Two fans in a rack-mount chiller must draw only from the main front grille, not from the warm inside of the case. This part closes the space round them.

- Datum: middle of the case's lower front edge; x right, y back, z up.
- Around it: front panel inner face y = 1.2, floor z = 1.2, shelf underside z = 111, right side wall x = 213.8.
- The floor's upturned edges are in the way: at the front to y = 2.4, z = 23; at the right from x = 212.6, to z = 25.
- The grille spans x = -10.5 to 193.5.
- Fans: bore 76, centres x = 47 and 137, z = 44, M4 screws or studs at ±35.75. They stand in front of this part. Behind it, at y = 68, is the wall of an air duct.
- Fan leads run along it above z = 84. On its left side the pump and thermostat leads climb at y = 50 and need a hold at z = 88.
- Pressure at most 480 Pa; air up to 35 °C. 2,000 a year.

The shelf already makes the roof and the case two sides, so one L-shaped sheet closes the rest: a wall behind the fans and a return forward to the front panel at x = -13, just left of the grille.

At 480 Pa the wall carries about 480 x 0.025 m² = 12 N, so strength decides nothing. I use 1.2 mm aluminium 5052-H32, laser cut with one bend; against steel it saves about 0.14 kg.

The edges stop 0.5 mm short of floor, shelf, side wall and front panel. That is narrow enough to hold back air and wide enough to assemble without fitting. Two notches clear the floor's upturned edges, to z = 24 at the front and z = 26 at the right.

The wall needs no fixings of its own. The fans' screws and studs pass through eight 4.5 mm holes and trap it against the duct. Three 4.8 mm holes take push-in mounts for the leads, two of them above the fans.

The model, in build123d:

```python
"""Air baffle."""

from build123d import *

WIDTH = 430
T, BEND_R = 1.2, 1.2  # sheet and inside radius
SETBACK = 1.5 * T + BEND_R  # from the bend's outside corner to where the wall's block joins on, half a thickness past the bend
SIDE = WIDTH / 2 - T
BASE_SIDE_H = 25
BASE_FRONT_H = 23
SEAM = 0.5
M4_CLEAR = 4.5
CORE_X = 92
CORE_Z = 86
DUCT_W = 200
DUCT_Y = 68
BAFFLE_X = -13
FAN_BOLTS = 71.5
FAN_BORE = 76
FAN_PITCH = 90
FAN_Z = 44
SHELF_RISE = 25
SPLASH_X = -78
SHELF_Z = CORE_Z + SHELF_RISE
MOUNT_HOLE = 4.8
DECK_Z, SENSOR_LANE_Z, ALARM_LANE_Z, SERIAL_LANE_Z, FEED_Y = CORE_Z + T, 154, 144, 164, 260
RIGHT = (1, 0, 0)
LEFT = (-1, 0, 0)
BACK = (0, 1, 0)
FRONT = (0, -1, 0)
CUT, ACROSS = Mode.SUBTRACT, Rot(0, 0, 90)


def seat(way, x, y, z):
    """A place whose z axis points the given way."""
    return Plane((x, y, z), x_dir=BACK if way[0] else RIGHT, z_dir=way).location


def grid(place, dx, dy, nx=2, ny=2):
    return [place * Pos((i - (nx - 1) / 2) * dx, (j - (ny - 1) / 2) * dy) for i in range(nx) for j in range(ny)]


def lifted(places, z):
    return [place * Pos(0, 0, z) for place in places]


FANS = grid(seat(FRONT, CORE_X, DUCT_Y - T, FAN_Z), FAN_PITCH, 0, ny=1)
FAN_SCREWS, FAN_STUDS = ([p for at in FANS for p in grid(at * Pos(0, s * FAN_BOLTS / 2), FAN_BOLTS, 0, ny=1)] for s in (1, -1))
TIE_MOUNTS = {
    "Duct": {"string 1": Pos(55, 77, DECK_Z), "string 2": Pos(183, 94, DECK_Z),
             **{f"feed {k}": Pos(x, FEED_Y, DECK_Z) for k, x in enumerate((183, 130, 50, 5), 1)},
             "stat 1": Pos(66, 89, DECK_Z), "stat 2": Pos(3, 93, DECK_Z), "probe 1": Pos(12, 288, DECK_Z),
             "pump": seat(LEFT, CORE_X - DUCT_W / 2, 95, 66)},
    "Air baffle": {"fan 1": seat(FRONT, 45, DUCT_Y - T, 97), "fan 2": seat(FRONT, 45 + FAN_PITCH, DUCT_Y - T, 97),
                   "riser": seat(LEFT, BAFFLE_X, 50, 88) * ACROSS},
    "Shelf": {**{f"mains {k}": Pos(x, y, SHELF_Z + T) * ACROSS for k, (x, y) in enumerate(((198, 203), (181, 106)), 1)},
              "mains 3": Pos(154, 254, SHELF_Z + T), "24 V": Pos(55, 268, SHELF_Z + T),
              **{name: seat(LEFT, SPLASH_X, y, 124) * ACROSS for name, y in (("probe 2", 270), ("panel", 62))},
              **{name: seat(LEFT, SPLASH_X, y, SENSOR_LANE_Z) for name, y in (("probe 3", 248), ("sensors 1", 165), ("sensors 2", 102))},
              **{f"alarm {k}": seat(RIGHT, SPLASH_X + T, y, ALARM_LANE_Z) for k, y in enumerate((224, 180), 1)},
              **{f"serial {k}": seat(RIGHT, SPLASH_X + T, y, SERIAL_LANE_Z) for k, y in enumerate((238, 150), 1)}}}


def block(xs, ys, zs, mode=Mode.ADD):
    with Locations((min(xs), min(ys), min(zs))):
        Box(*(max(v) - min(v) for v in (xs, ys, zs)), align=Align.MIN, mode=mode)


def rod(d, z0, z1, at=(Pos(),), mode=Mode.ADD):
    with Locations(*lifted(at, (z0 + z1) / 2)):
        Cylinder(d / 2, z1 - z0, mode=mode)


def flange(start, end, back, rise, height, t=T):
    """A right-angle bend and its leg. start to end is the outside corner; the parent sheet lies toward back."""
    start, end, back, rise = (Vector(v) for v in (start, end, back, rise))
    with BuildSketch(Plane(start, x_dir=back, z_dir=back.cross(rise))) as section:
        root = 1.5 * t + BEND_R
        Polygon((0, 0), (root, 0), (root, t), (t, t), (t, height), (0, height), align=None)
        fillet(section.vertices().sort_by_distance((t, t))[0], BEND_R)
        fillet(section.vertices().sort_by_distance((0, 0))[0], BEND_R + t)
    extrude(section.sketch, (end - start).length, dir=(end - start).normalized())


def pierce(places, d):
    rod(d, -4, 4, places, CUT)


low, top = T + SEAM, SHELF_Z - SEAM
with BuildPart() as baffle:
    block((BAFFLE_X + SETBACK, SIDE - SEAM), (DUCT_Y - T, DUCT_Y), (low, top))
    flange((BAFFLE_X, DUCT_Y, low), (BAFFLE_X, DUCT_Y, top), RIGHT, FRONT, DUCT_Y - T - SEAM)
    block((SIDE - 2 * T, SIDE), (0, DUCT_Y), (0, BASE_SIDE_H + 1), CUT)
    block((BAFFLE_X, SIDE), (0, 3 * T), (0, BASE_FRONT_H + 1), CUT)
    pierce(FANS, FAN_BORE)
    pierce(FAN_SCREWS + FAN_STUDS, M4_CLEAR)
    pierce(TIE_MOUNTS["Air baffle"].values(), MOUNT_HOLE)

result = baffle.part
```
